A small magnetic rotor swings between two pins, one above and one below, inside an oil-filled housing.

Datum: the flat on the housing where the pin enters.

- Housing hole: 0.65 mm in diameter, through 1.3 mm of wall.
- Then a gap of 0.15 mm, and the rotor's blind hole, 0.65 mm in diameter and 1.7 mm deep.
- Above the flat: a notch 1.2 mm wide with 0.8 mm of height.
- Side load 2.3 N per pin, when the tail is pulled.
- Swing of 20 degrees each way up to 4 times a second, and of 5 degrees at 10, for half an hour.
- The pin must close the housing's hole against oil, and a strong magnet 1 mm away must not draw it.
- No countersink is possible at the hole, so the pin has to find its own way in.
- 40 a year, two per product.

The pin must stop at a set depth and cover its hole, so it needs a head. Heading bright 316 wire gives that in one stroke and keeps the drawn surface as the bearing. This grade is also nearly non-magnetic.

The shank is 0.6 mm, with 0.05 mm of play in both holes. It is 2.7 mm long: 1.3 in the wall, 0.15 across the gap and 1.25 in the rotor. The tip stays 0.45 mm off the bottom of the blind hole, so the head always seats first.

With the load in the middle of those 1.25 mm, the lever to the wall is 0.78 mm. That gives 2.3 × 0.78/0.0212 = 85 MPa, well below yield.

The head is 1 mm across and 0.4 mm thick, which leaves room in the notch to pot it over. A 0.1 mm chamfer at the tip leads the pin in.

CAD program (build123d, mm):

```python
"""Pivot pin. The origin is under the head, which stops on the housing's flat and shuts the hole.
It goes in dry, and only the head is potted, with a paste that does not wick."""

from build123d import *

LEAD_IN = 0.2
PIN_D = 0.6
PIN_LENGTH = 2.7
PIN_HEAD_D = 1
PIN_HEAD_T = 0.4

with BuildPart() as pin:
    with BuildSketch():
        Circle(PIN_D / 2)
    extrude(amount=-PIN_LENGTH)
    chamfer(pin.edges().sort_by(Axis.Z)[0], LEAD_IN / 2)
    with BuildSketch():
        Circle(PIN_HEAD_D / 2)
    extrude(amount=PIN_HEAD_T)

result = pin.part
```
